Two copper blades in a 63 A switch grip the fixed contacts between them, and a spring has to press them together. All distances are from the rotor's axis, square to the blades' pivot edge. The blades rock on a spacer at 3 mm and touch the contacts at 15.9 mm, where each blade needs about 22 N in all. The spring straddles the pair from its outer edge, which lies at 11 mm. Over their outer faces the blades measure 5.74 mm when open and up to 6.32 mm when closed. The rotor's pocket for the spring is 10.3 mm wide, 7.8 mm across the pair, and ends at 13.6 mm. The blades run warm with current, and the contacts open and close 10,000 times. Quantity: 180,000 a year.

A U fits the short pocket and presses both blades equally. It is formed from stainless 301 spring strip, which needs no plating and keeps its force beside warm copper.

The strip is 10 mm wide, nearly the whole pocket, and 0.46 mm thick. The U is 6.3 mm wide inside, with 2 mm bends and straight legs of 2.5 mm. The legs end 8.5 mm from the axis; longer ones would press nearer the pivot and need more force.

Pressing at their ends, they must give 22 x 12.9 / 5.5 = 52 N. The back of the U, 4.7 mm away, then sees 52 x 4.7 / (10 x 0.46² / 6) = about 700 MPa, which hard-rolled 301 stands.

The shape is drawn as it sits on the blades. In making, the legs are bent further inward, and opening them over the pair gives the force.

The part in CadQuery (millimetres):

```python
"""Contact spring. The origin lies on the blades' outer edge, 11 mm from the rotor's axis, and Y points away from that axis."""

import cadquery as cq

STRIP_T = 2.28
BLADE_T = 1.52
BEAD_H = 0.5
CLIP_W = 10
CLIP_T = 0.46
CLIP_R = 2
CLIP_LEG = 2.5
BLADE_Z = STRIP_T / 2 + BEAD_H + BLADE_T  # half a fixed contact, a bead and a blade, as when closed; when open, each blade closes 0.3 onto the spacer


def arch(half_width, top, radius):
    """A block standing on the ends of the legs, with its two upper corners rounded."""
    return (
        cq.Workplane("XY", origin=(0, -CLIP_LEG, 0))
        .box(2 * half_width, CLIP_LEG + top, CLIP_W, centered=(True, False, True))
        .edges("|Z and >Y")
        .fillet(radius)
    )


folded = arch(BLADE_Z + CLIP_T, CLIP_R + CLIP_T, CLIP_R + CLIP_T).cut(arch(BLADE_Z, CLIP_R, CLIP_R))

result = folded
```
